A fan rotor turns on this part at up to 15,000 rpm for five years. Positions count along the axis from the fan's inlet face.

- Plastic hub, moulded on: from 1 mm to 8.6 mm. The end must stay covered, and the joint must neither turn nor pull out.
- Two ball bearings, 3 mm bore: 11.5 to 15.5 mm and 31 to 35 mm. The first inner ring must slide under a light spring.
- Retaining clip to DIN 6799, size 2.3, 0.6 mm thick, against the outer face of the second bearing.
- A label closes the fan at 37.5 mm; don't touch it.
- Axial pull on the clip: about 4 N from the spring and 2 N of thrust.
- It is threaded through both bearings at assembly.
- Humid air at 40 °C; 200,000 a year.

Stainless 420 can be hardened against wear from the sliding ring, and it resists humid air. The blank is cut off, knurled by rolling, grooved, hardened, then ground.

The shaft runs from 2.2 to 36.8 mm, so 1.2 mm of plastic covers the front end and 0.7 mm stays free below the label.

A knurl of 3.2 mm diameter, 6 mm long, lies wholly inside the hub and locks it both ways. The rest is ground to 2.99 mm, which leaves the bearings 0.01 mm to slide.

The clip's groove is 2.3 mm in diameter and 0.65 mm wide. Its outer wall stands 0.6 mm beyond the bearing, so the spring pulls the clip flat between bearing and groove. Beyond it 0.9 mm of full shaft remains before the chamfer, ample for 6 N. A 0.3 mm chamfer guides the end through the bearings.

The model, in CadQuery:

```python
"""Shaft. The solid has its front end at z = 0; BEARING_Z, TUBE_TOP, SHAFT_Z and SHAFT_TOP count from the fan's inlet face."""

import cadquery as cq

SHAFT_D = 3
BEARING_W = 4
BEARING_Z = (11.5, 31)
TUBE_TOP = BEARING_Z[1] + BEARING_W
SHAFT_Z, SHAFT_TOP, SHAFT_PLAY, SHAFT_CHAMFER = 2.2, 36.8, 0.01, 0.3
KNURL_D, KNURL_L = 3.2, 6
GROOVE_D = 2.3
CLIP_T = 0.6
GROOVE_W = CLIP_T + 0.05

length, groove, r = SHAFT_TOP - SHAFT_Z, TUBE_TOP + CLIP_T - SHAFT_Z, (SHAFT_D - SHAFT_PLAY) / 2

shaft = (
    cq.Workplane("XY")
    .circle(KNURL_D / 2)
    .extrude(KNURL_L)
    .faces(">Z")
    .workplane()
    .circle(r)
    .extrude(length - KNURL_L)
    .faces(">Z")
    .edges()
    .chamfer(SHAFT_CHAMFER)
)
ring = (
    cq.Workplane("XY", origin=(0, 0, groove - GROOVE_W))
    .circle(SHAFT_D)
    .circle(GROOVE_D / 2)
    .extrude(GROOVE_W)
)

result = shaft.cut(ring)
```
